A ball nut lifts a camera mast by pushing on its head from below. I need the member between the two; 120 a year.

Zero is the nut's upper shoulder. The nut is 32 mm in diameter and has an M26 x 1.5 male nose, 12 mm long. At the top, a plug with the same nose has its shoulder at 1,234 mm. The 16 mm screw runs up inside. It ends in a 19 mm bearing, and the sliding ring round that will be turned to suit your bore. Outside, everything passes through a guard of 33 mm bore, whose wiper will be cut to suit.

The member doesn't turn. It travels 900 mm and pushes 135 N in normal use, 700 N if the mast jams.

The screw has to pass inside and the guard outside, so this is a tube. A 32 mm outside matches the nut and leaves 0.5 mm all round in the guard. A 4 mm wall gives a 24 mm bore, with 2.5 mm round the bearing for its ring.

At this length buckling is the check, not stress. With I = 35,200 mm⁴ and pinned ends, π²EI / L² = 15.7 kN, over twenty times the 700 N of a jam. So aluminium is stiff enough, and it saves weight on a moving part.

The tube is sawn a little long, faced square to 1,234 mm in the lathe and tapped M26 x 1.5 at both ends, 16 mm deep, so the 12 mm noses go home and the shoulders carry the thrust. A saw cut alone won't do: 0.2 mm out of square across the 32 mm end would lean the tube 7.7 mm over its length, and strain the nut. Under the thread 3 mm of wall is left, which sees 2.6 MPa at 700 N.

The model, in build123d:

```python
"""Thrust tube."""

from build123d import *

HEAD_TOP = 1606
HEAD_T = 16
TUBE_D, TUBE_WALL, TUBE_THREAD, NUT_Z, NUT_L, NUT_NOSE, PLUG_T = 32, 4, 26, 296, 42, 12, 18
TUBE_PITCH, TUBE_Z, TUBE_TOP = 1.5, NUT_Z + NUT_L, HEAD_TOP - HEAD_T - PLUG_T
FLIP = Rot(180, 0, 0)
FOOTED = (Align.CENTER, Align.CENTER, Align.MIN)

length = TUBE_TOP - TUBE_Z
with BuildPart() as tube:
    Cylinder(TUBE_D / 2, length, align=FOOTED)
    Hole(TUBE_D / 2 - TUBE_WALL)
    with Locations(FLIP, Pos(0, 0, length)):  # M26 x 1.5
        CounterBoreHole((TUBE_THREAD - TUBE_PITCH) / 2, TUBE_THREAD / 2, NUT_NOSE + 4, NUT_NOSE + 9)

result = tube.part
```
